A mower blade of about 0.9 kg turns at 2,800 rpm under a boss on the engine's crankshaft, and this part clamps and centres it. The blade's middle is 4 mm thick with a 25.2 mm hole, and the boss above has a 25 mm bore that is empty for 29 mm. One M10 bolt, 16 mm across flats with a 6.4 mm head, pulls everything up with about 25 kN. Two small screw heads stand 30 mm from the axis and reach in to 25 mm. The cutting plane lies 20 mm below the underside of the blade's middle, and the bolt's head must stay above it. Needed: 1,000 a year, in wet grass and grit.

Centring and clamping fit in one turned piece: a flange under the blade and a pilot that passes through it into the boss.

The pilot is 24.95 mm in diameter and 10 mm long, so 6 mm of it enters the bore. With the play in both holes the blade can sit 0.15 mm off centre, which gives 0.9 kg x 0.00015 m x 293² = 12 N of unbalance.

The flange is 35 mm across, clear of the small screws by more than 7 mm. It is 5 mm thick, so the bolt's head ends 8.6 mm above the cutting plane. That head bears on a face 14.6 mm across, and 25 kN on the 81 mm² round the hole is about 310 MPa. Mild steel yields at 235 MPa, so I choose cold-drawn C45, which yields at 400 MPa or more. It is turned and drilled from bar, chamfered to enter easily, and zinc plated.

The model, in build123d:

```python
"""Blade washer. Its pilot centres the blade in the boss. Origin: the face that bears on the blade."""

from build123d import *

CRANKSHAFT = 25
BLADE_WASHER_D, BLADE_WASHER_T, BLADE_WASHER_BORE, PILOT_D, PILOT_L = 35, 5, 10.5, CRANKSHAFT - 0.05, 10


def corner(sketch, point):
    return sketch.vertices().sort_by_distance((*point, 0))[0]


def rounded(points, radius):
    """A polygon with round corners: one radius, or one for each corner."""
    radii = radius if isinstance(radius, (list, tuple)) else [radius] * len(points)
    area = sum(a[0] * b[1] - b[0] * a[1] for a, b in zip(points, points[1:] + points[:1]))
    with BuildSketch() as outline:
        Polygon(*(points if area > 0 else points[::-1]), align=None)
        for point, r in zip(points, radii):
            if r:
                fillet(corner(outline, point), r)
    return outline.sketch


def blade_washer_section():
    rim, pilot = BLADE_WASHER_D / 2, PILOT_D / 2
    return [(pilot - 1, PILOT_L), (pilot, PILOT_L - 1), (pilot, 0), (rim, 0), (rim, 1 - BLADE_WASHER_T), (rim - 1, -BLADE_WASHER_T)]


points = [(BLADE_WASHER_BORE / 2, PILOT_L), *blade_washer_section(), (BLADE_WASHER_BORE / 2, -BLADE_WASHER_T)]

with BuildPart() as body:
    with BuildSketch(Plane.XZ):
        add(rounded(points, 0))
    revolve(axis=Axis.Z)

result = body.part
```
